Eight M6 × 16 socket screws on Ø30, with Ø10 heads and about 14 kN each, hold a thin steel gear cup to an output flange by friction, and this part must spread their force over the cup's boss and centre the cup. From the cup's inner floor, taken as zero, the boss goes 3 mm down with a Ø20 bore, chamfered 0.5 mm at the floor, and Ø40 outside, the flange continues below with a Ø20 H7 bore whose first 5 mm are free, and the cup's floor flexes everywhere beyond Ø40. Two 3 mm dowels on Ø26, pressed into flange and cup before this part goes in, end just under the floor and must not work out; the screws need about 10 mm of their length in the flange, a shaft-driven hub turns 13.8 mm above, all runs in grease except the boss's seat on the flange, which is degreased for its grip, and the yearly need is 6,000.

The ring only takes pressure and doesn't wear, so plain C45, turned and drilled, is enough.

Its flange is 3 thick. With the 3 mm boss, that leaves 10 mm of each 16 mm screw in the output's thread. At Ø40.6 its top face just supports the full Ø10 heads. It also covers the dowels and shuts them in.

The underside has a 1 mm radius at its rim, so the flat contact ends at Ø38.6. Without it, a sharp edge would press where the cup's floor begins to flex.

The pilot is Ø19.98 and 7 long: 3 mm fill the cup's bore and 4 mm enter the flange, which stays within the free 5 mm. But it can't centre the cup: the tight dowels have already fixed its place. Their holes must bring the two bores in line within 0.02 mm, or the pilot may not enter. The bore is Ø15, and the eight holes are Ø6.5.

The part in build123d (millimetres):

```python
"""Clamp ring."""

import math
from build123d import *

EDGE = 0.5  # chamfer on the pilot's end
LEAD = 0.3  # chamfers on the bore and the rim's top, and the rim's overhang past the boss
CORNER = 0.4  # radius in turned corners
SLIP = 0.02  # a pilot is so much smaller than its bore
OUTPUT_BORE = 20  # bore of cup and flange, which takes the pilot; H7 in the flange
BOSS_D = 40
CUP_PCD = 30
CUP_SCREWS = 8
CUP_HOLE_D = 6.5
CUP_SCREW_ANGLE = 180 / CUP_SCREWS
CLAMP_T, CLAMP_PILOT_L, CLAMP_BORE, CLAMP_ROUND = 3, 7, 15, 1
CLAMP_RING = [
    (CLAMP_BORE, -CLAMP_PILOT_L, chamfer, LEAD),
    (OUTPUT_BORE - SLIP, -CLAMP_PILOT_L, chamfer, EDGE),
    (OUTPUT_BORE - SLIP, 0, fillet, CORNER),
    (BOSS_D + 2 * LEAD, 0, fillet, CLAMP_ROUND),  # keeps the diaphragm off a sharp edge
    (BOSS_D + 2 * LEAD, CLAMP_T, chamfer, LEAD),
    (CLAMP_BORE, CLAMP_T, chamfer, LEAD),
]


def half_section(corners):
    with BuildSketch(Plane.XZ) as section:
        Polygon(*[(d / 2, z) for d, z, *_ in corners], align=None)
        for d, z, finish, size in sorted((c for c in corners if len(c) == 4), key=lambda c: c[3]):
            finish(section.vertices().sort_by_distance((d / 2, z, 0))[0], size)
    return section.sketch


def polar(r, degrees):
    return r * math.cos(math.radians(degrees)), r * math.sin(math.radians(degrees))


def bolt_circle(pcd, count, first=0):
    return [polar(pcd / 2, first + 360 * k / count) for k in range(count)]


CUP_SCREW_HOLES = bolt_circle(CUP_PCD, CUP_SCREWS, CUP_SCREW_ANGLE)

with BuildPart() as ring:
    revolve(half_section(CLAMP_RING), axis=Axis.Z)
    with Locations(CUP_SCREW_HOLES):
        Hole(CUP_HOLE_D / 2)

result = ring.part
```
